A servo motor's rotor has to be balanced after its magnets are fitted, and nothing may be drilled out of core or magnets. One piece at each end of the core provides the metal for it.
- Shaft seat: 38.05 mm across, and knurled; the piece turns with it and needs no other fixing.
- Core: 81 mm across. Magnets lie round it up to 88 mm, flush with its ends, and are bonded on after these pieces are in place, so they need an end stop.
- The finished rotor passes through a 90 mm bore.
- Correction: at least 40 g·mm at each end.
- The magnets' flux must not be shorted across their ends.
- Up to 6000 rpm.
- 40,000 pieces a year.

Steel would bridge the magnets' ends, so the disc is aluminium, 5052-H32. It is a plain ring 3 mm thick, stamped in one stroke with bore and rim true to each other, which matters in a part meant to cure unbalance.

The 38 mm bore presses on the seat with 0.05 mm of interference. Aluminium grows more than the steel shaft: 100 K warmer, 38 mm × 12 × 10⁻⁶/K × 100 K = 0.046 mm of that is gone, and it is the seat's knurl, bitten into the bore, that holds the disc. At 86 mm across, the rim stands 2.5 mm above the core, enough to stop the 3.5 mm thick magnets endwise, and passes the 90 mm bore with 2 mm to spare all round.

Four flat-bottomed holes of 8 mm, 2.5 mm deep and 13 mm apart on a radius of 37 mm, take out 4 × 0.34 g × 37 mm × 0.92 = 46 g·mm. The drill stops short of the core. No holes are made beforehand, since each rotor needs its own.

The part in CadQuery (millimetres):

```python
"""Balance disc."""

import cadquery as cq

CORE_BORE = 38
DISC_D = 86
DISC_T = 3


def make_ring(inside, outside, thickness):
    return cq.Workplane("XY").circle(outside / 2).circle(inside / 2).extrude(thickness)


def make_balance_disc():
    return make_ring(CORE_BORE, DISC_D, DISC_T)


result = make_balance_disc()
```
